In a toy boxer the trunk turns 28° each way in a blow, 31° at its stops, about a fixed shaft, and a piece on top of it must throw one arm and let the other rest. Take the shaft's shoulder as datum: above it stands a 4.8 mm end with two flats 3.8 apart, facing front and rear, 3 long, bored 1.35 mm for a 1.7 mm screw. The two shoulder axes cross the shaft's axis 0.9 below the datum and rise 20° outward. Each carries an acetal lever with a flat face 1.2 mm off its axis, reaching 7.7 from it, and sprung against this piece. Along the axis from the crossing, the face runs from 10.1 to 12 at its root and from 7.3 to 8.6 at its tip; measured from straight up, it must stand 42° forward with the trunk in the middle, upright after 18° and 28° rearward after 28°, while the other lever stays within 60° forward. The stalled motor turns the trunk with 42 N mm, which makes a push of 5 N with the face upright, 7.5 N with the trunk in the middle and about 20 N if a child holds an arm as its blow starts. Neck and leads begin 6.9 up, the gearbox lid turns 0.1 below the datum, and we need 200,000 a year.

Each face turns while it's being pushed, so I end each horn in a 2.4 mm ball, which touches a face 1.2 mm off the axis squarely at any angle. The face must be upright after 18° of turn, so the ball stands 18° ahead of its shoulder. At 8.8 mm from the shaft's axis and 5.3 above the datum, it passes 2.8 mm from the shoulder axis there, which gives the fast throw. Turned the other way it moves out to 7.7 mm, and the arm nearly dwells.

The horns point away from the crossing of the axes and thicken from 2 to about 3.8 mm at the hub. The push is hardest on an arm that's held while its shoulder is 28° back: its lever about the shaft is only 1.25 mm there, and friction of 0.1 in the grease adds 0.87, so it's 42 / 2.12 = 20 N. The worst section, about 3 mm thick, then sees 27 MPa, and moist PA6 yields at about 40. PA6 suits the acetal levers better than acetal on acetal. It's moulded along the shaft's axis, with the parting following the horns in front. The 7 mm hub keeps 1 mm over the shaft's end for a screw's head.

The part in CadQuery (millimetres):

```python
"""Arm cam. It stands still on top of the waist's shaft. Its two horns point away from the apex, and their balls push the flat faces of the arm levers.
Heights are from the toy's floor: the brief's datum, the shaft's shoulder, is at z = 56.9. The front is -y."""

import math
import cadquery as cq

RUN = 0.2
SNUG = 0.02
BIG_CLEAR = 1.9
SHAFT_D = 5.0
SHAFT_FLATS = 3.8
SHAFT_Z = (43.0, 59.9)
CAM_Z, CAM_HUB_D, CAM_TAPER = (56.9, 60.9), 7.0, 8
CAM_R, CAM_AHEAD, CAM_BALL_Z, CAM_BALL_D, CAM_NECK_D = 8.8, 18, 62.2, 2.4, 2.0  # each horn ends in a ball, so many degrees ahead of its shoulder
SHOULDER = (20.1, 0, 63.3)
CANT = 20


def sin(a):
    return math.sin(math.radians(a))


def cos(a):
    return math.cos(math.radians(a))


def tan(a):
    return math.tan(math.radians(a))


def flatted(d, flats, start, end):
    """A shaft's end, or its socket, with two flats, along z."""
    plane = cq.Workplane("XY", origin=(0, 0, start))
    return plane.circle(d / 2).extrude(end - start).intersect(plane.rect(2 * d, flats).extrude(end - start))


APEX = cq.Vector(0, 0, SHOULDER[2] - SHOULDER[0] * tan(CANT))  # here the shoulders' axes meet the waist's
CAM_KEY_D = SHAFT_D - RUN

cam_ball = cq.Vector(CAM_R * cos(-CAM_AHEAD), CAM_R * sin(-CAM_AHEAD), CAM_BALL_Z)
axis = cam_ball - APEX
reach, root = axis.Length, CAM_HUB_D / 2 - 0.5
root_r = CAM_NECK_D / 2 + (reach - root) * tan(CAM_TAPER)
ball_r = CAM_BALL_D / 2
# the neck meets the ball at this angle from the horn's axis
meet = 90 + CAM_TAPER - math.degrees(math.acos(cos(CAM_TAPER) * CAM_NECK_D / CAM_BALL_D))

# half of the horn's outline, turned about the line from the apex to the ball
horn = (
    cq.Workplane(cq.Plane(origin=APEX, xDir=axis, normal=axis.cross(cq.Vector(0, 0, 1))))
    .moveTo(root, 0)
    .lineTo(root, root_r)
    .lineTo(reach - ball_r * cos(meet), ball_r * sin(meet))
    .threePointArc((reach, ball_r), (reach + ball_r, 0))
    .close()
    .revolve(360, (0, 0), (1, 0))
)
base = cq.Workplane("XY", origin=(0, 0, CAM_Z[0]))
horn = horn.cut(base.rect(40, 40).extrude(-10))

cam = (
    base.circle(CAM_HUB_D / 2)
    .extrude(CAM_Z[1] - CAM_Z[0])
    .union(horn)
    .union(horn.mirror("YZ"))
    .cut(flatted(CAM_KEY_D + SNUG, SHAFT_FLATS + SNUG, CAM_Z[0] - 1, SHAFT_Z[1]))
    .cut(base.circle(BIG_CLEAR / 2).extrude(CAM_Z[1] - CAM_Z[0]))
)

result = cam
```
